This is the frame round a robot's screen face. From the screen's centre, the head's opening is 118.3 mm wide and 69.3 mm high at the corners, rising to 70.5 mm at mid-width, with a step at each side that reaches 64.65 mm out between 14 mm above and below centre. A clear window 1.5 mm thick goes in from the front. A display with an active area of 110.7 x 62.3 mm lies behind, in a case 118.6 x 64.8 mm, against foam squeezed to 1 mm. The display's carrier comes up from behind and has four 2.5 mm screw holes at 62 mm to each side, 10 mm above and below centre, where it is 1.4 mm thick; its face there lies 6.1 mm behind the foam's front. Children press the window with up to 50 N and wipe it with damp cloths. 5,000 a year.

The frame has to carry the window, mask the display's edge and stay free of visible screws. I mould it in black ABS, drawn forward, 7.2 mm deep and 0.3 mm smaller than the head's opening all round.

A ledge 1.7 mm thick takes the window, which is bonded on from the front. Its opening of 111.4 x 62.8 mm clears the edges of the active area by about 0.3 mm, rounds off its corners and hides the rest of the display's case. The rim stands 3.4 mm ahead of the window and guards it when the robot tips on its face. The bonding land is only about 1 mm wide near the ends of the long edges, so the adhesive has to be placed with care.

Four bosses at the side steps reach back 6.1 mm to the carrier, and screws enter them from behind. They stand just outside the display's case and keep it from sliding sideways. If they alone bore a 50 N press at the centre, each would take 12.5 N, or 1 MPa on its end. With the press near a corner, 50 mm out and 26 mm up, the nearest would take about 55 N, or 4.4 MPa, and the one diagonally opposite would be pulled with 30 N. ABS and screws bear both.

The long edges have no boss. Frame and window together would sag about 4.5 mm between the bosses under 50 N at the centre, but the foam stops them within 1 mm, so the display's case carries most of such a press. The window itself bends as well, and the panel lies only 2.8 mm behind it, or 1.8 mm with the foam flat. A 1.5 mm window would bend about 2 mm, so a hard press could push it onto the panel. I therefore ask the window's designer for a thickness of 2 mm, and the frame is drawn for that. Such a window bends 1.4 mm at most and stays 0.4 mm clear even with the foam flat. The added 0.5 mm lies at its front, where it comes off the rim's lead.

The model, in build123d:

```python
"""Bezel, drawn in its place on the robot: x runs across, z up, and the front faces -y. The screen's centre is at x = 0, z = 168.2."""

import math
from build123d import *

GAP = 0.3  # the line between two covers
DRAFT = 0.75
SMALL = dict(d=2.2, length=6.5, head=4.2, high=1.8, pilot=1.7, clear=2.5, boss=4.4, well=4.9)  # ST2.2 for plastics
Y = Vector(0, 1, 0)
FRONT = Plane.XZ


def oblong(u0, u1, v0, v1, r):
    return [(u0, v0, r), (u1, v0, r), (u1, v1, r), (u0, v1, r)]


FACE_Z = 168.2
BEZEL_FRONT, WINDOW_Y, WINDOW_T, BEZEL_BACK, BEZEL_RIM = -74.8, -71.4, 2, -67.6, 2  # a thinner window could be pressed onto the panel
BEZEL_SIDE = [(59, -34.5, 9), (59, -15.6, 1), (64.5, -13.8, 3), (64.5, 13.8, 3), (59, 15.6, 1), (59, 34.5, 9), (0, 35.1, 0)]
BEZEL = [(x, FACE_Z + z, r) for x, z, r in BEZEL_SIDE] + [(-x, FACE_Z - z, r) for x, z, r in BEZEL_SIDE]
MASK = oblong(-55.7, 55.7, FACE_Z - 31.4, FACE_Z + 31.4, 5.7)  # bares the active area, inside the black ledge that the window is bonded to
BEZEL_SCREWS, BEZEL_POST = [(x, FACE_Z + z) for x in (-62, 62) for z in (-10, 10)], -61.5


def rounded(corners, grow=0.0):
    """The outline through corners (u, v, radius), listed anticlockwise, moved outward by grow."""
    arcs = []
    for before, (u, v, r), after in zip(corners[-1:] + corners[:-1], corners, corners[1:] + corners[:1]):
        tip = Vector(u, v)
        come, go = (tip - Vector(before[:2])).normalized(), (Vector(after[:2]) - tip).normalized()
        turn = math.atan2(come.cross(go).Z, come.dot(go))
        side = math.copysign(1, turn)
        out = [Vector(way.Y, -way.X) for way in (come, (come + go).normalized(), go)]
        centre = tip - come * r * abs(math.tan(turn / 2)) - out[0] * side * r
        radius = max(r + side * grow, 0.2) if r else 0
        centre += out[1] * (side * (r - radius) + grow) / math.cos(turn / 2)
        arcs.append([centre + way * side * radius for way in out])
    edges = []
    for arc, following in zip(arcs, arcs[1:] + arcs[:1]):
        if (arc[2] - arc[0]).length > 1e-4:
            edges.append(Edge.make_three_point_arc(*arc))
        if (following[0] - arc[2]).length > 1e-4:
            edges.append(Edge.make_line(arc[2], following[0]))
    return Wire(edges)


def prism(plane, corners, start, end, grow=0.0, draft=0.0):
    """The outline drawn from start to end along the plane's normal; it narrows by the draft on its way."""
    first = plane.offset(start) * rounded(corners, grow)
    if not draft:
        return Solid.extrude(Face(first), plane.z_dir * (end - start))
    return Solid.make_loft([first, plane.offset(end) * rounded(corners, grow - abs(end - start) * math.tan(math.radians(draft)))], ruled=True)


def rod(start, way, length, d, draft=DRAFT):
    """A round feature of diameter d at start, that widens by the draft along way."""
    plane = Plane(start, z_dir=way)
    if not draft:
        return Solid.make_cylinder(d / 2, length, plane)
    return Solid.make_cone(d / 2, d / 2 + length * math.tan(math.radians(draft)), length, plane)


def boss(face, way, screw, length=40):
    """A screw boss whose end lies at face and whose root lies along way."""
    return rod(face, way, length, screw["boss"])


def pilot(face, way, screw, depth=None):
    return rod(Vector(face) - way * 0.01, way, depth or screw["length"], screw["pilot"] + 0.1, -DRAFT)


ledge = WINDOW_Y + WINDOW_T + 0.1
with BuildPart() as bezel:
    add(prism(FRONT, BEZEL, -BEZEL_BACK, -BEZEL_FRONT, -GAP / 2, 1))
    fillet(bezel.faces().sort_by(Axis.Y)[0].edges(), 0.6)
    add([prism(FRONT, BEZEL, -ledge, 76, -BEZEL_RIM, -3), prism(FRONT, MASK, 66, 70)], mode=Mode.SUBTRACT)
    add([boss((x, BEZEL_POST, z), -Y, SMALL, BEZEL_POST - BEZEL_BACK + 0.5) for x, z in BEZEL_SCREWS])
    add([pilot((x, BEZEL_POST, z), -Y, SMALL, 5.6) for x, z in BEZEL_SCREWS], mode=Mode.SUBTRACT)

result = bezel.part
```
